Two of these guide the vertical slide of a bench router, side by side. Take the top face of the lower end plate as datum. The upper end plate's underside is 226 mm above it. Both plates are 10 mm thick with 12 mm bores, and an M4 set screw locks the part at the middle of each plate's thickness. Two ball bushes of 12 mm bore and 30 mm length run on each one, with their centres 42 mm apart. They must slide on from one end without damage to their seals. A 60 N push on the cutter becomes about 135 N sideways at one bush, anywhere along the span. Play in the bushes shows up directly in the cut. The surroundings are dry but full of wood dust. 400 a year.

Balls run directly on the surface, so it has to be hard and ground; soft steel would wear into grooves. I use hardened shaft steel, ground to 12 mm h6, which leaves a bush at most about 0.01 mm of play.

Ground bar only needs cutting to length and facing in the lathe. At 246 mm the rod passes through the full thickness of both end plates, so each set screw bears 5 mm from the rod's end. Each end has a 0.5 mm chamfer that leads it through the seals and into the bores. There are no grooves or threads, so the rod fits either way up.

With 135 N at mid-span the bending stress is 135 x 226 / 4 / 170 = 45 MPa, which is low. The deflection is up to 0.15 mm if the ends are taken as free, so stiffness is this rod's limit, not strength.

The part in build123d (millimetres):

```python
"""Guide rod. It stands on z = 0, its lower end, which is 10 mm below the top face of the lower end plate; BACK_LOW and BACK_HIGH are the heights of the end plates' inner faces above the bench."""

from build123d import *

LEAD_IN = 0.5
END_T = 10
BACK_LOW, BACK_HIGH = 149, 375
ROD_D = 12
ROD_L = BACK_HIGH - BACK_LOW + 2 * END_T
UP = (Align.CENTER, Align.CENTER, Align.MIN)
DOWN = (Align.CENTER, Align.CENTER, Align.MAX)


def drilled(places, d, depth):
    with Locations(*places):
        Cylinder(d / 2, depth, align=DOWN, mode=Mode.SUBTRACT)


ROD_FIT = 0.01  # ground shafting, h6: the most play that a ball bush has on it
outside = ROD_D - ROD_FIT
bore = 0
length = ROD_L
edge = LEAD_IN

with BuildPart() as part:
    Cylinder(outside / 2, length, align=UP)
    if edge:
        chamfer(part.edges().filter_by(GeomType.CIRCLE), edge)
    if bore:
        drilled([(0, 0, length)], bore, length)

result = part.part
```
